A cylinder lifts a pallet truck's fork frame through two upright plates that stand out from the heel plate. Their lower ends try to pull the heel plate forward. A cross member must take that pull to the stiffeners at each side.

Datum: the heel plate's front face, its middle, and the lower edge of the lifting plates.

- Lifting plates: 12 thick, at 20 each side of the middle, 42 deep at their feet. Each pulls forward with 3.8 kN.
- Stiffeners: inner faces at 117.5 each side, 56 deep.
- A cross tube passes in front, never nearer than 59.
- A sensor's nut reaches up to 23 below the datum edge.
- Three 4 mm leads must rise through the member on the left, between lifting plate and stiffener.
- Indoor, dry. 200 a year.

The pull is horizontal, so the steel belongs in a flat bar whose depth points forward. I choose 50 × 12 mm in S355, 234.8 long, which leaves 0.1 for the joint at each stiffener.

As a beam between the stiffeners it bends with 3.8 kN × 97.5 mm = 370 N·m. On 12 × 50² / 6 = 5,000 mm³ that is 74 MPa, without counting on the heel plate. The 50 mm depth runs 8 past the lifting plates' feet, room for a weld in front of them, and stays 9 clear of the cross tube.

The leads get a 20 mm hole for a grommet, 64 from the middle. Its centre is 26 from the heel plate, almost at half depth, where bending stresses the bar least.

The piece is a laser-cut rectangle with one hole, and needs no machining.

CAD program (CadQuery, mm):

```python
"""Heel bar. x points forward, and its zero lies 72 in front of the heel plate's front face; y points left from the middle, and z up from the lifting plates' lower edge."""

import cadquery as cq

WELD_GAP = 0.1
FORK_Y = 200
FORK_W = 150
HEEL_X = -80
HEEL_T = 8
HEEL_FRONT = HEEL_X + HEEL_T
KNEE_T = 15
HEEL_BAR = (50, 12)
HEEL_BAR_HOLE = 20
HEEL_BAR_HOLE_AT = (-46, 64)


deep, t = HEEL_BAR
bar = (
    cq.Workplane("XY")
    .moveTo(HEEL_FRONT + deep / 2, 0)
    .rect(deep, 2 * FORK_Y - FORK_W - KNEE_T - 2 * WELD_GAP)
    .moveTo(*HEEL_BAR_HOLE_AT)
    .circle(HEEL_BAR_HOLE / 2)  # for the sensors' leads
    .extrude(-t)
)

result = bar
```
